Design the front plate of a drawer that holds five motor drives in a machine's electrical rack; it closes the drawer's end and carries five fans, 80 mm square with a 76 mm bore, side by side behind it. From the drawer's underside and centre line: the neighbouring plates leave a space from 3 mm below to 95 mm above, the rack is 446 mm wide, and the drawer's side walls begin 218 mm to the left and 219 mm to the right. Each fan hangs with its wire guard on two M4 studs, 35.75 mm right and up from its centre and the same left and down; the guard's wires reach 41 mm from the centre and stand forward into the plate, fans and guards together weigh 0.51 kg (5 N), the room is clean and at 20 to 25 °C, and 60 are needed a year.

Five fans have to fit side by side in one drawer front with their air paths open. The plate is 2 mm DC01, 442 x 92 mm, which leaves 3 mm to the plates above and below. It is laser cut, its edges are brushed, and it is welded to the drawer and painted.

The holes are 83 mm across. That is more than the fan's 76 mm bore, so the plate doesn't throttle the air, and it clears the guard's wires by 0.5 mm all round, so they can stand forward into the holes.

At a pitch of 88 mm the fans take up 4 x 88 + 80 = 432 mm, at least 2 mm clear of the side walls, and 5 mm of steel remains between holes. Above and below them 4.5 mm remains, and 3.5 mm at the ends. The fans' studs are welded to the back, so the plate needs no screw holes.

The model, in CadQuery:

```python
"""Fan face."""

import cadquery as cq

SHEET = 2
RACK_W = 442
RACK_LEVELS = ((217, 135), (355, 92), (450, 176))  # power, drive and control module: underside, height
FAN_PITCH = 88


def rack_face(level):
    return (
        cq.Workplane("XY", origin=(0, 0, -SHEET))
        .box(RACK_W, RACK_LEVELS[level][1], SHEET, centered=(True, False, False))
        .edges("|Z")
        .fillet(1)
    )


fans = (
    cq.Workplane("XY", origin=(0, RACK_LEVELS[1][1] / 2, -SHEET))
    .rarray(FAN_PITCH, 1, 5, 1)
    .circle(83 / 2)
    .extrude(SHEET)
)

result = rack_face(1).cut(fans)
```
